A shallow truss at the tail of a multicopter holds the outer end of each rear rotor hoop. You have its upper chord on the port side.

Positions are from the floor at mid-aircraft, x to port, y aft, z up, in mm. The chord lies level from (0, 2467, 805), on an upright 40 mm steel keel tube centred on y 2470, to (760, 2467, 805), on the hoop. The hoop is also 40 mm tube; there it is 15° into a bend of 110 mm radius, and leans forward as it rises. A lower chord runs 190 mm beneath, and two 16 mm webs meet this chord 15 mm either side of its middle.

Take 1.2 kN upward at the hoop, half the lift of that corner. Outdoor service; five pieces a year.

As the top of a cantilever truss, the chord is squeezed by about 1.2 kN x 760 / 190 = 4.8 kN near the keel.

A 20 x 0.8 mm tube in 42CrMo4 has 48 mm² of steel and sees 100 MPa. The webs pull and push it 30 mm apart, which bends it by up to 1.2 kN x 30 mm / 2 = 18 N m and adds some 80 MPa at its middle. The 180 MPa together are well under the steel's yield of 650 MPa. In the truss's plane the webs halve its free length to 380 mm, where it buckles at about 23 kN. Sideways all 760 mm are free, but only the inner half is squeezed hard, so it still holds some 14 kN.

It is sawn straight and notched at both ends for 40 mm tubes, with 0.25 mm a side to spare, then TIG-welded. 42CrMo4 hardens beside a weld and can crack, so each joint is preheated to about 250 °C, cooled slowly and then tempered at 550 to 600 °C. The outer notch is turned 15° from the inner one to follow the hoop's bend; its gap runs from about 0.1 to 0.4 mm round the seam, which the weld fills.

The model, in OpenSCAD:

```openscad
// Tail chord left. Its origin is the chord's inner end, (0, 2467, 805) in the aircraft; z runs along the chord to port, x along the keel tube.

$fn = 96;

BAY_X = 760;  // a lift axis
HOOP_HALF = 815;
HOOP_HIGH = 220;
HOOP_FLAT = 420;
HOOP_CORNER = 160;
CHORD_HALF = 95;
BEND_R = 110;
CHORD_INSET = 3;  // from the keel tube's and the hoop's centre lines
ROOT_GAP = 0.25;  // the notcher is so much wider a side than the tube, which beds into its notch
BED = 0.2;
T40 = 40;
T20_LIGHT = [20, 0.8];
eps = 0.1;

// The hoop's upper corner bend, where the chord's outer end meets it
hoop_turn = 90 - atan((HOOP_HIGH - HOOP_CORNER) / (HOOP_HALF - HOOP_FLAT));
bend_up = HOOP_CORNER - BEND_R * tan(hoop_turn / 2);
from_bend = [BEND_R - CHORD_INSET, CHORD_HALF - bend_up];
lean = atan2(from_bend[1], from_bend[0]);
hoop_offset = norm(from_bend) - (BEND_R - ROOT_GAP);


module tube(size, long) {
    difference() {
        cylinder(d = size[0], h = long);
        translate([0, 0, -eps])
            cylinder(d = size[0] - 2 * size[1], h = long + 2 * eps);
    }
}


// The notcher's cut: its axis lies across the tube, turned from x by angle
module notch(spot, angle, diameter) {
    reach = (diameter + T20_LIGHT[0]) / 2 + 2;
    translate(spot)
        rotate([0, 90, angle])
            cylinder(d = diameter + 2 * ROOT_GAP, h = 2 * reach, center = true);
}


difference() {
    tube(T20_LIGHT, BAY_X);

    // Rear keel
    notch([0, -CHORD_INSET, -BED], 0, T40);

    // Half hoop
    notch([-hoop_offset * sin(lean), hoop_offset * cos(lean), BAY_X], lean, T40);
}
```
